A crawler is towed by a bail: two arms that swing on the frame and hold a block on the tether. This is the left one, 15 a year. Distances run back from the pivot axis and out from the crawler's middle.

- Pivot: a shoulder screw whose M10 end goes through the arm and takes a nut. The arm's outer face is 95.8 mm out. The screw lets the arm move inward by 0.5 mm at most.
- Tow block: side face 32 mm out, 38 mm high, from 106 to 150 mm back, M8 threads at 116 and 140 mm.
- Level, the arm rests on an 8 mm pin, 21 mm back and 20 mm below the axis. It swings up by 99°.
- A frame bar stands 19 mm ahead of the axis.

If the tether is pulled to breaking, this arm takes 2.2 kN straight back. Sewage, grit, rough handling.

The pivot is 55.8 mm further out than the block, so the arm needs a crank. I cut it by laser from 8 mm stainless 304 and bend it twice by 45°, with a 12 mm inside radius.

It is 32 mm high, so its lower edge lies on the stop pin when level. The front end is rounded to about 16 mm from the axis and clears the frame bar by some 3 mm as it swings. The rear end is flush with the block.

The pull tries to straighten the crank. A free pivot would mean 2,200 × 55.8 = 123 N m at the block, or 360 MPa, which bends the arm. The pivot screw stops the inward movement after 0.5 mm. I then estimate about 150 MPa at the bends; a proof pull has to confirm it.

The two 9 mm holes for the block are drilled after bending, so bending errors don't shift them from the pivot.

The part in build123d (millimetres):

```python
"""Bail arm."""

import math
from functools import cache
from build123d import *

CLEAR = {3: 3.4, 4: 4.5, 5: 5.5, 6: 6.6, 8: 9, 10: 10.5}  # ISO 273 clearance holes
CASE_X = 85
CASE_LUG_T = 12
SIDE_X = CASE_X + CASE_LUG_T
BUSH_FLANGE_T = 1
LIFT_PLAY = 0.2
BAIL_T = 8
BAIL_H = 32
BAIL_X = SIDE_X - BUSH_FLANGE_T - LIFT_PLAY - BAIL_T / 2
BAIL_KNEE = 36
BAIL_ANGLE = 45
BAIL_RADIUS = 12
BAIL_END = 150
BAIL_HOLES = (116, 140)
TOW_W = 64
BAIL_STEP = BAIL_X - TOW_W / 2 - BAIL_T / 2
UP = (0, 0, 1)
DOWN = (0, 0, -1)


def spots(points, way=UP):
    """A place at each point, with its z along way."""
    return [Location(Plane(origin=p, z_dir=way)) for p in points]


def half_section(points):
    """The face that a turned piece is revolved from: (radius, height) pairs."""
    return Face(Wire.make_polygon([(r, 0, z) for r, z in points]))


def cutter(points):
    return Solid.revolve(half_section(points), 360, Axis.Z)


def plain(d, depth, lead=0):
    """A hole with a flat end, or one that goes through; lead chamfers its mouth."""
    mouth = [(d / 2 + lead, 0), (d / 2, -lead)] if lead else [(d / 2, 0)]
    return cutter([(0, 0), *mouth, (d / 2, -depth), (0, -depth)])


def holes(tool, points, way=UP):
    """Cuts the tool into the piece that is being built, at each point of a face that looks along way."""
    with Locations(*spots(points, way)):
        add(tool, mode=Mode.SUBTRACT)


BAIL_TURN = BAIL_T / 2 * math.tan(math.radians(BAIL_ANGLE / 2))


@cache
def make_bail_arm():
    """x runs back from the pivot, y across the bar, z inward from its outer face."""
    run, turn = BAIL_STEP / math.tan(math.radians(BAIL_ANGLE)), BAIL_TURN
    outer = [(-BAIL_H / 2, 0), (BAIL_KNEE + turn, 0), (BAIL_KNEE + run + turn, BAIL_STEP), (BAIL_END, BAIL_STEP)]
    inner = [(-BAIL_H / 2, BAIL_T), (BAIL_KNEE - turn, BAIL_T), (BAIL_KNEE + run - turn, BAIL_STEP + BAIL_T), (BAIL_END, BAIL_STEP + BAIL_T)]
    with BuildPart() as arm:
        with BuildSketch(Plane.XZ) as plan:
            Polygon(*outer, *inner[::-1], align=None)
            for corners, radius in (((inner[1], outer[2]), BAIL_RADIUS), ((outer[1], inner[2]), BAIL_RADIUS + BAIL_T)):
                fillet([v for v in plan.vertices() if any(math.dist((v.X, v.Y), c) < 0.01 for c in corners)], radius)
        extrude(amount=BAIL_H / 2, both=True)
        fillet(arm.edges().filter_by(Axis.Z).group_by(Axis.X)[0], BAIL_H / 2 - 0.5)
        fillet(arm.edges().filter_by(Axis.Z).group_by(Axis.X)[-1], 5)
        holes(plain(10.2, BAIL_T), [(0, 0, 0)], DOWN)
        holes(plain(CLEAR[8], BAIL_T), [(x, 0, BAIL_STEP) for x in BAIL_HOLES], DOWN)
    return arm.part


result = make_bail_arm()
```
